- Holds the motor of a small robot joint behind its gear. Distances run rearward from the gear's back face, angles counterclockwise as seen from the gear.
- Gear: 60 mm across, with a centring recess 48 mm wide and 1.7 mm deep; eight M3 screws on a 54 mm circle, one at 0°, and a 3 mm pin at 22.5° pass through this part, heads to the rear.
- Front rotor bearing: 32 mm outside, 0.5 to 7.5 mm. A spring pushes the rotor toward the gear with about 100 N.
- Stator: 43 mm outside, 12.5 to 28.5 mm, bonded in; windings reach 4 mm past each end. The rotor runs in it with 0.5 mm of air all round.
- End shield: 43 mm spigot, 33.5 to 42.5 mm, held by three radial countersunk M3 at 38.3 mm, at 60°, 180° and 300°.
- Leads leave sideways at 30 mm, through bushes for a 6 mm hole at 12° and a 4 mm hole at 282°.
- Up to 3,000 rpm; the winding's heat must get out.
- 300 a year.

With only 0.5 mm of air round the rotor, bearing and stator must share one axis. Both seats open to the rear, so the lathe cuts them in one chucking. Aluminium 6061-T6 turns quickly and leads the winding's heat away.

The barrel is 48 mm outside, a 2.5 mm wall round the stator. It can't be much wider, because the screw heads on the 54 mm circle need to pass beside it. A flange 4 mm thick takes those screws, and a 47.99 mm spigot, 1.5 mm high, centres the housing in the gear.

At the front a lip with a 28.5 mm opening stops the bearing's outer ring and takes the spring's 100 N. Behind the bearing the bore is 41 mm, which clears the windings and forms the step that sets the stator's depth. Its last part also takes the end shield, so the rear bearing is centred on the same bore.

CAD program (CadQuery, mm):

```python
"""Small motor housing. The gear's back face lies at z = -51, and rearward is -z."""

import math
import cadquery as cq

WALL_DEPTH = 16
PILOT_FIT = 0.01
REGISTER = 1.5
BEARING_PRESS = 0.01
ROTOR_BEARING_WIDTH = 7
END_TURNS = 4
SPRING_ROOM = 2
POST_ANGLES = (60, 180, 300)
PHASE_HOLE, SENSOR_HOLE = (6, 12), (4, 282)  # in a motor's barrel: diameter, angle
CLEARANCE = {2.5: 2.9, 3: 3.4, 4: 4.5, 5: 5.5, 6: 6.6, 8: 9}
COUNTERSINK = 6.8  # for ISO 10642 M3

# strain wave gear size 17, motor 43
gear_pcd, gear_n, gear_screw = 54, 8, (3, 45)
bearing_w, case_w, spline_w = 11, 17.5, 6.5
motor_pilot, motor_flange, flange_d = 48, 4, 59.8
barrel, stator, stack = 48, 43, 16
bearing_d = 32
nest = 0

# z = 0 is the front face of the joint's outer housing, the motor lies behind it
z_cup = -WALL_DEPTH - bearing_w
z_spline = z_cup - case_w
z_motor = z_spline - spline_w
z_flange = z_motor - motor_flange
z_front = z_motor - 0.5
z_collar = z_front - ROTOR_BEARING_WIDTH
z_stack = z_collar - 1 - END_TURNS
z_shield = z_stack - stack - END_TURNS - 1
z_rear = z_shield + nest  # the rear bearing may reach under the winding
z_barrel = z_rear - ROTOR_BEARING_WIDTH - SPRING_ROOM
z_shield_screw = z_barrel + 4.2
z_lead = z_shield + 3.5


def section(corners):
    """A half section in XZ from (diameter, z) corners; a third number chamfers the corner."""
    points = []
    for i, (d, z, *edge) in enumerate(corners):
        corner = cq.Vector(d / 2, z)
        if edge:
            for near_d, near_z, *_ in (corners[i - 1], corners[(i + 1) % len(corners)]):
                along = (cq.Vector(near_d / 2, near_z) - corner).normalized()
                points.append(corner + along * edge[0])
        else:
            points.append(corner)
    return cq.Workplane("XZ").polyline(points).close()


def polar(r, angle):
    return r * math.cos(math.radians(angle)), r * math.sin(math.radians(angle))


def circle_of(pcd, count, start=0):
    return [polar(pcd / 2, start + 360 * k / count) for k in range(count)]


def radial(angle, r, z):
    """A place on a barrel, its z pointing outward."""
    return cq.Workplane(cq.Plane(origin=(*polar(r, angle), z), xDir=(0, 0, -1), normal=(*polar(1, angle), 0)))


pilot = motor_pilot - PILOT_FIT
outside = [
    (barrel, z_barrel, 0.3),
    (barrel, z_flange),
    (flange_d, z_flange, 0.5),
    (flange_d, z_motor, 0.5),
    (pilot, z_motor),
    (pilot, z_motor + REGISTER, 0.3),
]

seat = bearing_d - BEARING_PRESS
inside = [
    (bearing_d - 3.5, z_motor + REGISTER, 0.3),
    (bearing_d - 3.5, z_front),
    (seat, z_front),
    (seat, z_collar, 0.3),
    (stator - 2, z_collar),
    (stator - 2, z_stack),
    (stator, z_stack),
    (stator, z_barrel, 0.5),
]

gear_holes = circle_of(gear_pcd, gear_n)
gear_pin = [polar(gear_pcd / 2, 180 / gear_n)]

housing = section(outside + inside).revolve(360, (0, 0), (0, 1))
housing = (
    housing.copyWorkplane(cq.Workplane("XY", origin=(0, 0, z_motor)))
    .pushPoints(gear_holes + gear_pin)
    .circle(CLEARANCE[gear_screw[0]] / 2)
    .cutBlind(-motor_flange)
)

for angle in POST_ANGLES:
    place = radial(angle, barrel / 2 - 0.1, z_shield_screw)
    housing = housing.copyWorkplane(place).cskHole(CLEARANCE[3], COUNTERSINK, 90, depth=5)
    housing = housing.copyWorkplane(place).circle(COUNTERSINK / 2).cutBlind(1)

for diameter, angle in (PHASE_HOLE, SENSOR_HOLE):
    place = radial(angle, barrel / 2, z_lead)
    housing = housing.copyWorkplane(place).circle(diameter / 2).cutBlind(-5)

result = housing
```
